Datum: the underside of the electronics box (z = 0) above the wheel's axle (x = 0, rearward positive); y is outward from the mid-plane.

- Job: cushions the rider's left shin along the upper edge of an electric unicycle.
- Box: side face at y = 82, lid top at z = 65.
- Held by two strips of hook-and-loop tape on the lid, 60 × 12 × 2 mm, at x = ±72, y = 75. It must come off by hand.
- Battery housings: tops at z = 0, out to y = 113.
- Bumper arms: y = 82 to 101, z = 2 to 22, from x = −161 forward and from x = 170 rearward.
- Frame plates: at x = ±212.
- Folding handle on the lid: its pivot heads reach y = 67.5.
- Pushed and rubbed by the leg in all weathers; 1,500 a year.

The shin meets a hard box corner, so the pad wraps it. It sits on its tape above the lid from y = 68 outward, just clear of the folding handle, and hangs down past the box side to 2 mm above the housings.

It is moulded foam, some 10 to 15 mm thick. The inside is hollowed where it stands away from the box, which keeps the wall fairly even.

The outer face leans in, from y = 107 at the bottom to 88 at the top. It therefore stays inside the line of the housings, and the leg meets a slope with a 13 mm radius at the top.

Both lower corners are notched to z = 26, 4 mm above the bumper arms. The front notch is generous. The rear one begins about 1 mm beyond the arm's end, so the foam is lightly pressed there.

The part in FreeCAD (millimetres):

```python
"""Left pad."""

import math

import FreeCAD as App
import Part
from FreeCAD import Vector

HOUSING_Z = 206
HOUSING_H = 437
LID_T = 3
BOX_Z = HOUSING_Z + HOUSING_H + LID_T
BOX_Y = 82
BOX_H = 61
GASKET_GAP = 1
BOX_LID_T = 3
TOP_Z = BOX_Z + BOX_H + GASKET_GAP + BOX_LID_T
TAPE = (60, 12, 2)

X = Vector(1, 0, 0)
Y = Vector(0, 1, 0)
Z = Vector(0, 0, 1)


def outline(across, *corners):
    """An upright polygon face; a corner's third number is its radius."""
    points = [across * c[0] + Z * c[1] for c in corners]
    bends = []
    for i, (point, corner) in enumerate(zip(points, corners)):
        if len(corner) < 3:
            bends.append([point])
            continue
        radius = corner[2]
        back = (points[i - 1] - point).normalize()
        ahead = (points[(i + 1) % len(points)] - point).normalize()
        half = back.getAngle(ahead) / 2
        length = radius / math.tan(half)
        middle = point + (back + ahead).normalize() * (radius / math.sin(half) - radius)
        bends.append([point + back * length, middle, point + ahead * length])
    edges = []
    for bend, following in zip(bends, bends[1:] + bends[:1]):
        if len(bend) == 3:
            edges.append(Part.Arc(*bend).toShape())
        edges.append(Part.LineSegment(bend[-1], following[0]).toShape())
    return Part.Face(Part.Wire(edges))


def pad_body():
    """Stands on the box's underside level, on the +y side."""
    top, seat = TOP_Z - BOX_Z, TOP_Z - BOX_Z + TAPE[2]
    under = [(95, 2), (94.5, 19, 10), (BOX_Y, 57), (BOX_Y, seat), (68, seat)]
    profile = outline(Y, (68.5, top + 17, 2), (88, top + 17, 13), (106.5, 16, 4), (107, 2), *under)
    front = outline(X, (-203, 2), (212, 2), (203, 90), (-200, 90))
    bar = profile.translated(X * -215).extrude(X * 430)
    return bar.common(front.extrude(Y * 110))


def make_right_pad():
    # notches for the bumpers
    left = outline(X, (-220, 0), (-143, 0), (-152, 26, 5), (-220, 26))
    right = outline(X, (171, 0), (220, 0), (220, 26), (172, 26, 4))
    return (
        pad_body()
        .cut(left.extrude(Y * 110))
        .cut(right.extrude(Y * 110))
        .removeSplitter()
    )


result = make_right_pad().mirror(Vector(0, 0, 0), Y)
Part.show(result)
```
